On the outer side of a robot's lower arm, at the shoulder axis, is a round opening where the cable harness enters. It needs a cover that lets the harness through on the axis.

The machined hub face is 332 mm across and its opening is 296 mm. Six M6 threads sit on a 314 mm circle. The harness is 19 mm thick and slides in a bought split grommet that snaps into a 72 mm hole, has a groove 2 mm wide and a bore of 56 mm. The harness carries 400 V motor wires, so the cover must be earthed through the hub face, which is left bare. Inside, the cables need at least 40 mm of free depth beyond the hub face to turn from the axis toward the arm. The arm swings through 225°, so the harness twists and rubs at the grommet all day. The room behind is open to the air elsewhere, so no seal is needed, but spatter and knocks must stay out. 400 a year.

The part is a round dish with thin walls, which suits metal spinning: one simple former and a flat blank, sensible at 400 a year. 3003-H14 aluminium spins well, and at 2 mm it fits the grommet's groove and weighs about half a kilogram.

The flat rim is 330 mm across, just inside the hub's edge, and overlaps the opening by 17 mm all round. From 142 mm radius the wall rises at 45° to a flat top, giving 44 mm of depth inside. The slope is easier to spin than a straight wall, and it sheds knocks. Its bend is rounded and ends short of the M6 heads, so these sit on flat metal.

The top is open by 72 mm in the middle for the grommet. The grommet alone does not keep spatter out: its bore leaves a gap of 18.5 mm all round the harness. A sleeve of silicone-coated glass cloth closes it, 90 mm across and 100 mm long, with 15 mm more at its foot, slit into tabs and turned outward as a hem. The hem is bonded with silicone to the painted top, round the grommet's 82 mm lip, before the harness goes in. The free end is gathered and tied round the harness 40 mm out from the top, with the arm in mid-swing. A disc tied to the harness would lift off the lip whenever the harness slides outward; the sleeve stays shut. At either end of the swing, with the harness to one side, the cloth has to span 79 mm. The tie takes the last 5 mm of the sleeve, and the other 95 mm let the harness slide outward by up to 26 mm from there.

Six 6.6 mm holes are drilled in a jig, the rim's edge is broken, and the cover is painted, with the underside of the rim masked. Bare metal there sits on the bare hub face and earths the cover.

The model, in build123d:

```python
"""Shoulder cover."""

import math
from typing import NamedTuple
from build123d import *

LOWER_ARM_L = 1150
LEAD = 0.5
PITCH = {3: 0.5, 4: 0.7, 5: 0.8, 6: 1, 8: 1.25, 10: 1.5, 12: 1.75, 16: 2, 20: 2.5}
TAP_DRILL = {3: 2.5, 4: 3.3, 5: 4.2, 6: 5, 8: 6.8, 10: 8.5, 12: 10.2, 16: 14, 20: 17.5}
CLEARANCE = {3: 3.4, 4: 4.5, 5: 5.5, 6: 6.6, 8: 9, 10: 11, 12: 13.5, 16: 17.5, 20: 22}
COUNTERBORE = {3: 6.5, 4: 8, 5: 10, 6: 11, 8: 15, 10: 18, 12: 20, 16: 26, 20: 40}
WAYS = {"+x": ((0, 1, 0), (1, 0, 0)), "-x": ((0, -1, 0), (-1, 0, 0)), "+y": ((-1, 0, 0), (0, 1, 0)),
        "-y": ((1, 0, 0), (0, -1, 0)), "+z": ((1, 0, 0), (0, 0, 1)), "-z": ((1, 0, 0), (0, 0, -1))}
FLIP = Rot(180, 0, 0)


def facing(way, x=0, y=0, z=0):
    """A frame on a face that looks that way; on upright faces its y points up."""
    return Plane((x, y, z), *WAYS[way]).location


def lift(z):
    return Pos(0, 0, z)


def polar(radius, angle):
    return radius * math.cos(math.radians(angle)), radius * math.sin(math.radians(angle))


def spots(at, *points):
    return [at * Pos(*p) for p in points]


def ring(at, circle, count, start=0):
    return spots(at, *[polar(circle / 2, start + 360 * k / count) for k in range(count)])


class Cut(NamedTuple):
    """A machined feature that stands on its floor: face, seat, deep seat, bore, slot, hole, blind, spot, ream or tap. size is a diameter, or width, length and corner radius."""
    kind: str
    floor: Location
    size: float | tuple
    height: float
    spigot: float = 0  # diameter left standing in the middle of a face
    run_out: float = 0  # tap drill below the thread

    def moved(self, by):
        return self._replace(floor=by * self.floor)


def tapped(places, d, depth, through=False):
    return [Cut("tap", p * lift(-depth), d, depth, run_out=0 if through else 2 * PITCH[d]) for p in places]


def sunk(kind, places, d, depth):
    return [Cut(kind, p * lift(-depth), d, depth) for p in places]


class Screws(NamedTuple):
    """A set of like screws: the faces under their heads, their size, the thickness that they clamp, and that of a washer on the face."""
    places: list
    d: int
    length: int
    grip: float
    washer: float = 0

    def moved(self, by):
        return self._replace(places=[by * p for p in self.places])

    def holes(self, depth=None):
        return sunk("hole", self.places, CLEARANCE[self.d], depth or self.grip)

    def holes_from_behind(self):
        return [Cut("hole", p * FLIP, CLEARANCE[self.d], self.grip) for p in self.places]

    def counterbores(self, height, skip=0):
        return [Cut("spot", p * lift(-skip), COUNTERBORE[self.d], height) for p in self.places]

    def taps(self, through=0):
        return tapped([p * lift(-self.grip) for p in self.places], self.d, through or self.length - self.washer - self.grip + 2 * PITCH[self.d], bool(through))


def machined(cuts):
    """The metal that these features take away."""
    solids = []
    for cut in cuts:
        if isinstance(cut.size, tuple):
            with BuildSketch() as outline:
                RectangleRounded(*cut.size)
            tool = Solid.extrude(outline.face(), (0, 0, cut.height))
        else:
            r, h, core = cut.size / 2, cut.height, cut.spigot / 2
            foot = [(0, -cut.run_out), (TAP_DRILL[cut.size] / 2, -cut.run_out), (TAP_DRILL[cut.size] / 2, 0)] if cut.run_out else [(core, 0)]
            mouth = [(r, h - LEAD), (r + LEAD, h)] if cut.kind == "seat" else [(r, h)]
            tool = turned([*foot, (r, 0), *mouth, (core, h)], 0)
        solids.append(cut.floor * tool)
    return solids


def eased(profile, edge):
    """A profile of (radius, z), drawn anticlockwise, with its square outside corners chamfered."""
    out = []
    for a, b, c in zip(profile[-1:] + profile[:-1], profile, profile[1:] + profile[:1]):
        u, v = (Vector(b) - Vector(a)), (Vector(c) - Vector(b))
        square = edge and b[0] > 0 and u.normalized().cross(v.normalized()).Z > 0.99 and min(u.length, v.length) > 2 * edge
        out += [tuple(Vector(b) - u.normalized() * edge)[:2], tuple(Vector(b) + v.normalized() * edge)[:2]] if square else [b]
    return out


def turned(profile, edge=LEAD):
    """A body of revolution about z."""
    return Solid.revolve(Face(Wire.make_polygon([(r, 0, z) for r, z in eased(profile, edge)])), 360, Axis.Z)


def outline(*points):
    """A face through corners (x, y), or (x, y, radius) where they are rounded."""
    with BuildSketch() as sketch:
        Polygon(*[p[:2] for p in points], align=None)
        for x, y, *radius in points:
            if radius:
                fillet(sketch.vertices().sort_by_distance((x, y, 0))[0], radius[0])
    face = sketch.face()
    return face if face.normal_at().Z > 0 else -face


def drum(*profile):
    """A body of revolution about z, through corners (radius, z, edge radius)."""
    return Solid.revolve(Plane.XZ * outline(*profile), 360, Axis.Z)


SHOULDER_R = 168
ELBOW_R = 122
HUB_BACK = -208
HUBS = [facing("-y", 0, HUB_BACK, z) for z in (0, LOWER_ARM_L)]
HUB_COVER_T = 2
SHOULDER_COVER_SCREWS, ELBOW_COVER_SCREWS = [Screws(ring(hub * lift(HUB_COVER_T), 2 * r - 22, 6), 6, 12, HUB_COVER_T) for hub, r in zip(HUBS, (SHOULDER_R, ELBOW_R))]
HUB_COVER_H = 44
HUB_COVER_HOLE = 72  # for the grommet; a cloth sleeve, bonded on round it, closes the gap to the harness


def dish(r, lifted=0):
    """Corners of a hub cover's inner face from the middle outward, or of its outer face."""
    shift = lifted * math.tan(math.radians(22.5))
    return [(HUB_COVER_HOLE / 2, HUB_COVER_H + lifted), (r - 26 - HUB_COVER_H + shift, HUB_COVER_H + lifted, 20 + lifted), (r - 26 + shift, lifted, 10 - lifted), (r - 3, lifted)]


r = SHOULDER_R
screws = SHOULDER_COVER_SCREWS
hub = HUBS[0]

with BuildPart() as cover:
    add(drum(*dish(r), *dish(r, HUB_COVER_T)[::-1]))
    add(machined(screws.moved(hub.inverse()).holes()), mode=Mode.SUBTRACT)

result = cover.part
```
